Split clamps hold crash bars on a motorcycle's engine guard. Each clamp screw passes through two of these parts, one welded on each half shell, and pulls the halves together.

- The shell's outside radius is 15.7 mm; the datum is its axis, in the plane of the split.
- The M6 screw stands square to the split, 20 mm from the datum. Its head, or the washer under its nut, bears on the part's outer end.
- Tightened to 5 Nm, the screw pulls about 4.2 kN.
- Two of these parts sit 37 mm apart along the shell, and a 25 mm tube lands between them. Each may be 12 mm wide at most.
- The parts on the two halves must never touch.
- Quantity: 9,600 a year. Wet and salty.

At 9,600 a year this is work for a progressive die, so the part is a strip folded double round the screw. The fold makes a barrel with a 6.6 mm bore, and the two legs run on to the shell.

The strip is 2.5 mm thick, which makes the part 11.6 mm wide and leaves 25.4 mm between neighbours for the tube. Such a tight fold stretches the outer skin by about 27%, so the steel is soft S235.

The barrel is 13 mm long, from 5 to 18 mm off the split. Two facing ears therefore stay about 10 mm apart however far the screw is tightened. The legs are cut to the shell's 15.7 mm radius and reach up to 60° round it. That gives each leg about 11 mm of seam, and their sloping outer edge carries the screw's pull back to the shell.

CAD program (FreeCAD, mm):

```python
"""Clamp ear. A strip folded round the clamp screw into a barrel."""

import math

import FreeCAD as App
import Part
from FreeCAD import Vector

tube_d = 25
tube_r = tube_d / 2
m6_hole = 6.6
clamp_t = 3
coat_room = 0.2  # on the bore's radius, for the powder on tube and clamp
clamp_bore_r = tube_r + coat_room
clamp_r = clamp_bore_r + clamp_t
ear_t = 2.5
ear_x = 20
ear_from = 5
ear_to = 18
ear_reach = 60
ear_r = m6_hole / 2 + ear_t


def on_clamp(angle, z):
    """The point of the clamp's shell at an angle in radians."""
    return Vector(clamp_r * math.cos(angle), clamp_r * math.sin(angle), z)


def ear_leg():
    """The side of a clamp ear, from the screw's axis to the shell that it is welded on."""
    toe_angle = math.radians(ear_reach)
    heel_angle = math.asin(ear_from / clamp_r)
    z = m6_hole / 2
    heel = on_clamp(heel_angle, z)
    toe = on_clamp(toe_angle, z)
    sides = Part.makePolygon([
        heel,
        Vector(ear_x, ear_from, z),
        Vector(ear_x, ear_to, z),
        Vector(ear_x - ear_r, ear_to, z),
        toe,
    ])
    shell = Part.Arc(toe, on_clamp((toe_angle + heel_angle) / 2, z), heel).toShape()
    profile = Part.Face(Part.Wire(sides.Edges + [shell]))
    return profile.extrude(Vector(0, 0, ear_t))


leg = ear_leg()
barrel = Part.Face(Part.makePolygon([
    Vector(ear_x, ear_from, m6_hole / 2),
    Vector(ear_x, ear_to, m6_hole / 2),
    Vector(ear_x, ear_to, ear_r),
    Vector(ear_x, ear_from, ear_r),
    Vector(ear_x, ear_from, m6_hole / 2),
])).revolve(Vector(ear_x, 0, 0), Vector(0, 1, 0), 180)

other_leg = leg.mirror(Vector(0, 0, 0), Vector(0, 0, 1))
result = barrel.fuse(leg).fuse(other_leg).removeSplitter()
Part.show(result)
```
